One of two upright sides of a column that holds a vertical stage over moving work, this part takes up to 120 N from the stage, whose mass lies 40 mm in front of its mounting face. Measured back from that face and up from the base plate, the stage has M6 clearance holes at heights 315 and 467 and slip holes for 4 mm dowels at 291 and 491, these being 21 and 15 mm outside the side's inner face; a 25 mm high foot has M6 threads at (138, 14) and (229, 14) and 4 mm dowels at (165, 14) and (201, 14), and five 22 mm spacer rods with M6 threads meet the inner face at (14, 442), (129, 402), (14, 268), (138, 221) and (229, 221). The work passes below, up to 190 mm high and, when it overruns onto its buffers, 44 mm behind the face, a fixed stage reaches 77 mm behind it, and 20 sides of this hand are needed a year.

The work has to pass under the stage, so the side is shaped like a C: a leg starting 124 mm behind the stage face, and an upper part that reaches forward above a throat at 207 mm. That clears the work by 17 mm, even when it overruns onto its buffers.

I mill it from 30 mm plate of 6061-T6. The thickness lets the M6 threads for the stage sit in the front edge with 9 mm from their centres to the outer face. Five windows leave a truss and take out about 2 kg. Their 4.5 mm corners suit an 8 mm cutter through the full depth.

The rods sit in pilots 2 mm deep, and their screw heads are sunk 7 mm into the outer face. The foot's dowels enter upright slots of 4.03 × 6 mm. These fix the side front to back but leave its height free, so it stands on the base plate itself.

CAD program (CadQuery, mm):

```python
"""Column side right.

X runs across the column from its middle, Y back and Z up from the base plate.
The face that takes the stage lies at Y = 89, the side's inner face at X = 55.
"""

import math
import cadquery as cq

FINE = {12: 0.5, 14: 1.5}
PITCH = {2: 0.4, 2.5: 0.45, 3: 0.5, 4: 0.7, 5: 0.8, 6: 1, 8: 1.25, **FINE}
CLEAR = {2: 2.4, 2.5: 2.9, 3: 3.4, 4: 4.5, 5: 5.5, 6: 6.6}
WIDE_SINK = 13  # counterbore of the M6 screws in the outer face
DOWEL_IN = 6
DOWEL_TIGHT, DOWEL_SLIP = 3.98, 4.03
STACK = 76
Z_BACK = 89
Z_MIDDLE = 391
Z_DOWELS = [(-100, 70), (100, 70)]  # the stage hangs on these, both in the right side
COLUMN_W, SIDE_T, SIDE_CHAMFER = 170, 30, 1.5
COLUMN_H, COLUMN_BACK, LEG_FRONT, THROAT, SLOPE_FOOT, COLUMN_SLOPE = 505, 332, 213, 207, 230, 60
WINDOWS = [
    [(118, 474), (161, 474), (205, 398), (118, 341)],
    [(220, 372), (254, 313), (119, 313)],
    [(118, 279), (274, 279), (299, 235), (118, 235)],
    [(242, 205), (305, 205), (305, 183), (242, 86)],
    [(305, 131), (305, 27), (241, 27)],
]
WINDOW_R = 4.5
TIES = [(103, 442), (218, 402), (103, 268), (227, 221), (318, 221)]
TIE_D, TIE_SEAT = 22, 2
TIE_PILOT = TIE_D + 0.2
FOOT_TIES = [(227, 14), (318, 14)]
FOOT_DOWELS = [(254, 14), (290, 14)]  # line the sides up with the foot
FOOT_SLOT = (6, 6)  # length and depth of their upright slots, which let the sides stand square on the base plate
SIDES = (1, -1)


def tap(body, plane, points, size, depth, pitches=3):
    """A blind thread; the core hole runs so many pitches deeper."""
    body = body.copyWorkplane(plane).pushPoints(points).hole(size, depth)
    return body.copyWorkplane(plane).pushPoints(points).hole(size - PITCH[size], depth + pitches * PITCH[size])


outer, inner = COLUMN_W / 2, COLUMN_W / 2 - SIDE_T
crest = COLUMN_BACK - (COLUMN_H - SLOPE_FOOT) / math.tan(math.radians(COLUMN_SLOPE))
corners = [(LEG_FRONT, 0, 2), (COLUMN_BACK, 0, 2), (COLUMN_BACK, SLOPE_FOOT, 30), (crest, COLUMN_H, 30), (Z_BACK, COLUMN_H, 2), (Z_BACK, THROAT, 2), (LEG_FRONT, THROAT, 6)]

inner_face = cq.Workplane("YZ", origin=(inner, 0, 0))
outer_face = cq.Workplane("YZ", origin=(outer, 0, 0))
front_face = cq.Workplane("XZ", origin=(0, Z_BACK, 0))

frame = (
    cq.Workplane("YZ", origin=(inner, 0, 0))
    .polyline([corner[:2] for corner in corners])
    .close()
    .extrude(SIDE_T)
)
for y, z, radius in corners:
    frame = frame.edges(cq.selectors.NearestToPointSelector(((inner + outer) / 2, y, z))).fillet(radius)
for window in WINDOWS:
    frame = frame.cut(
        cq.Workplane("YZ", origin=(inner, 0, 0))
        .polyline(window)
        .close()
        .extrude(SIDE_T)
        .edges("|X")
        .fillet(WINDOW_R)
    )
frame = frame.faces("<X or >X").edges().chamfer(SIDE_CHAMFER)

frame = (
    frame.copyWorkplane(outer_face)
    .pushPoints(TIES + FOOT_TIES)
    .cboreHole(CLEAR[6], WIDE_SINK, 7, SIDE_T)
)
# pilots of the tie rods
frame = frame.copyWorkplane(inner_face).pushPoints(TIES).circle(TIE_PILOT / 2).cutBlind(TIE_SEAT)
frame = (
    frame.copyWorkplane(inner_face)
    .pushPoints(FOOT_DOWELS)
    .slot2D(FOOT_SLOT[0], DOWEL_SLIP, 90)
    .cutBlind(FOOT_SLOT[1])
)
frame = tap(frame, front_face, [(STACK, Z_MIDDLE + up * STACK) for up in SIDES], 6, 17)
frame = (
    frame.copyWorkplane(front_face)
    .pushPoints([(y, Z_MIDDLE - x) for x, y in Z_DOWELS])
    .hole(DOWEL_TIGHT, DOWEL_IN + 1.5)
)

result = frame
```
